In the base of a painting arm, a cable bundle must be held away from the removable connector plate, so that its twisting never reaches the contacts. 300 a year.

Datum: the point on the plate's inner face straight behind the clip's screw.
- The bought P-clip, 15 mm wide with an M6 screw, needs a flat seat square to the plate, facing left, in the datum plane. Its screw stands 101 mm from the plate.
- The plate offers two M4 threads, 17 and 45 mm left of the datum.
- The tip of a socket's M4 screw may stand slightly out of the plate 27 mm left and 0.5 mm below the datum. Others lie 59 mm left and 3 mm right.
- Within 18 mm of the plate there is room from 13 mm below the datum to 10 mm above.
- The cables may pull with 20 N in any direction.
- Dry air, indoors.

The clip's seat is square to the plate and about 100 mm away from it, so one strip with a single 90° bend does the job. It is laser cut from 4 mm mild steel, tapped M6 for the clip's screw, bent and zinc plated. No special tool has to be made for it.

The strip is 18 mm wide, which fits the 23 mm of room. A 20 N pull across the leg acts about 97 mm from the foot: 20 × 97 / (18 × 4² / 6) = 40 MPa in the leg. Across the first screw's hole it is about 55 MPa, still low for this steel. The 4 mm also gives the M6 clip screw four turns of thread straight in the leg, so there is no loose nut inside the base.

The foot is 54 mm long. It takes both M4 screws and stops short of the socket screw at 59 mm. A 6 mm hole between the two clears the screw tip at 27 mm, which could otherwise hold the foot off the plate. The bend's outer radius of 8 mm lifts the strip over the tip on the right. The inner radius equals the thickness.

CAD program (build123d, mm):

```python
"""Cable bracket. It is built with the datum as its origin: x points right, y up and z away from the plate.

The places in the constants are in the base's coordinates: x points away from the plate, y right and z up.
"""

import math
from typing import NamedTuple
from build123d import *

X, Y, Z = Vector(1, 0, 0), Vector(0, 1, 0), Vector(0, 0, 1)
UP = (Align.CENTER, Align.CENTER, Align.MIN)
PITCH = {2: 0.4, 3: 0.5, 4: 0.7, 5: 0.8, 6: 1, 8: 1.25, 10: 1.5, 12: 1.75}  # ISO 261 coarse
CLEARANCE = {2: 2.4, 3: 3.4, 4: 4.5, 5: 5.5, 6: 6.6, 8: 9, 10: 11, 12: 13.5}  # ISO 273 medium
HEAD = {2: 3.8, 3: 5.5, 4: 7, 5: 8.5, 6: 10, 8: 13, 10: 16, 12: 18}  # ISO 4762
COUNTERBORE = {3: 6, 4: 8, 5: 10, 6: 12, 8: 15, 10: 18, 12: 22}
DRILL_POINT = 140
GASKET = 1.2


def on(point, out, x=None):
    """The place at a point whose z points along out."""
    return Location(Plane(point, x_dir=x or (Y if abs(out.X) > 0.9 else X), z_dir=out))


def pairs(point, way, *steps):
    """A point shifted to both sides along way, once for each step."""
    return [Vector(point) + way * (side * step) for step in steps for side in (1, -1)]


class Holes(NamedTuple):
    """Like holes in one face. kind: drill, sink (flat-bottomed), ream or tap; depth is that of the full diameter or thread."""

    name: str
    spots: list
    out: Vector
    d: float
    depth: float
    kind: str = "drill"
    fine: float = 0

    @property
    def pitch(self):
        return self.fine or PITCH[self.d]

    @property
    def pilot(self):
        """Diameter and depth of the hole that is drilled first."""
        if self.kind == "tap":
            return round((self.d - self.pitch) * 10 + 0.01) / 10, self.depth + 2 * self.pitch
        return (self.d - 0.2, self.depth + 1) if self.kind == "ream" else (self.d, self.depth)

    @property
    def flat(self):
        """Seats, and the pilots of large threads, have a flat bottom."""
        return self.kind == "sink" or self.kind == "tap" and self.d > 16

    def within(self, place):
        """The same holes in the coordinates of a piece that stands at place."""
        plane = Plane(place)
        return self._replace(spots=[plane.to_local_coords(Vector(p)) for p in self.spots], out=plane.to_local_coords(plane.origin + self.out))

    def threads(self):
        ends = [[[round(v, 3) for v in p] for p in (Vector(s), Vector(s) - self.out * self.depth)] for s in self.spots]
        return [{"male": False, "d": self.d, "pitch": self.pitch, "from": a, "to": b} for a, b in ends]


class Screws(NamedTuple):
    """Like socket screws. spots lie on the tapped face, out points to the heads, grip is what lies under them."""

    name: str
    spots: list
    out: Vector
    size: int
    grip: float
    length: int

    def seats(self, above=0.0):
        return [Vector(p) + self.out * (self.grip + above) for p in self.spots]

    def tapped(self, depth=None):
        return Holes(self.name, self.spots, self.out, self.size, depth or self.length - self.grip + 1.5 * PITCH[self.size], "tap")

    def clear(self):
        return Holes(self.name, self.seats(), self.out, CLEARANCE[self.size], self.grip + 0.5)

    def clear_from_joint(self):
        return Holes(self.name, self.spots, -self.out, CLEARANCE[self.size], self.grip + 2)

    def sunk(self, depth, d=None):
        return Holes(self.name + " seat", self.seats(depth), self.out, d or COUNTERBORE[self.size], depth, "sink")


class Strip(NamedTuple):
    """A bracket of flat steel, bent once on a radius of its thickness. Its foot lies on z = 0; the upper faces of foot and leg meet at x = 0."""

    foot: float
    leg: float
    angle: float
    width: float
    thickness: float = 3


class Clip(NamedTuple):
    """A rubber-lined P-clip. Its screw stands on the origin, its loop lies toward +x, and the cables run along y."""

    d: int
    width: int
    band: float
    lining: float
    screw: int

    @property
    def r(self):
        return self.d / 2 + self.lining + self.band

    @property
    def reach(self):
        return self.r + HEAD[self.screw] / 2 + 1

    def middle(self, place):
        return (place * Pos(self.reach, 0, self.r)).position

    def fixing(self, name, place):
        return Screws(name, [place.position], Plane(place).z_dir, self.screw, 2 * self.band, 8)


HARNESS_CLIP = Clip(25, 15, 1, 1.8, 6)
BOX_END = -274
PANEL = 5
PANEL_AT = on((BOX_END - GASKET, 0, 96), -X, Y)
SOCKET_SCREWS = (32, 103)
SOCKETS_AT = [on((BOX_END - GASKET - PANEL, y, 84), -X, Y) for y in (-31, 31)]
BRACKET, BRACKET_Y, BRACKET_Z = Strip(54, 106, 90, 18, 4), 12, 33  # on the connector plate, under the sockets; it carries the base's clip
BRACKET_AT = on((PANEL_AT.position.X, BRACKET_Y, BRACKET_Z), X, Y)
BASE_CLIP_AT = on((-174, BRACKET_Y, BRACKET_Z), -Y, Z)
BRACKET_SCREWS = Screws("Cable bracket screw", pairs((PANEL_AT.position.X, -19, BRACKET_Z), Y, 14), X, 4, BRACKET.thickness, 8)
BASE_CLIP_SCREW = HARNESS_CLIP.fixing("Base clip screw", BASE_CLIP_AT)
SOCKET_FIXINGS = Screws("Socket screw", [(at * p).position for at in SOCKETS_AT for p in GridLocations(*SOCKET_SCREWS, 2, 2)], -X, 4, 5, 10)


def drill(*groups):
    """Cuts holes into the piece that is being built; threads are plain, at their major diameter."""
    cutters = []
    for holes in groups:
        d, depth = holes.pilot
        point = 0 if holes.flat else d / 2 / math.tan(math.radians(DRILL_POINT / 2))
        step = [(holes.d / 2, -holes.depth), (d / 2, -holes.depth)] if d < holes.d else []
        outline = Wire.make_polygon([(r, 0, z) for r, z in [(0, 0), (holes.d / 2, 0), *step, (d / 2, -depth), (0, -depth - point)]])
        cutter = Solid.revolve(Face(outline), 360, Axis.Z)
        cutters += [cutter.moved(on(spot, holes.out)) for spot in holes.spots]
    add(cutters, mode=Mode.SUBTRACT)


def drum(start, way, d, length, draft=0.0, mode=Mode.ADD):
    """A cylinder from start along way; with draft it narrows as it goes."""
    with Locations(on(start, way)):
        if draft:
            Cone(d / 2, d / 2 - length * math.tan(math.radians(draft)), length, align=UP, mode=mode)
        else:
            Cylinder(d / 2, length, align=UP, mode=mode)


def foot_holes(screws, place, *reliefs):
    """The holes in a bracket's foot, as ((x, y), diameter)."""
    return [(tuple(Plane(place).to_local_coords(spot))[:2], d) for spot, d in [*[(spot, CLEARANCE[screws.size]) for spot in screws.spots], *reliefs]]


BRACKET_HOLES = foot_holes(BRACKET_SCREWS, BRACKET_AT, (min(SOCKET_FIXINGS.spots, key=lambda p: (p - BRACKET_SCREWS.spots[0]).length), 6))
BRACKET_THREAD = BASE_CLIP_SCREW.tapped(BRACKET.thickness + 2).within(BRACKET_AT)
strip = BRACKET
holes = BRACKET_HOLES
thread = BRACKET_THREAD

t, along = strip.thickness, X.rotate(Axis.Z, strip.angle)
corner, heel = Y * t, X * t * math.tan(math.radians(strip.angle / 2))
tip = corner + along * strip.leg
with BuildPart() as piece:
    with BuildSketch(Plane.XZ) as side:
        Polygon((-strip.foot, 0), heel, tip + along.cross(Z) * t, tip, corner, (-strip.foot, t), align=None)
        for vertex, r in zip((corner, heel), (t, 2 * t) if strip.angle > 0 else (2 * t, t)):
            fillet(side.vertices().sort_by_distance(vertex)[0], r)
    extrude(amount=strip.width / 2, both=True)
    for spot, d in holes:
        drum(spot, Z, d, t, mode=Mode.SUBTRACT)
    drill(thread)

result = piece.part
```
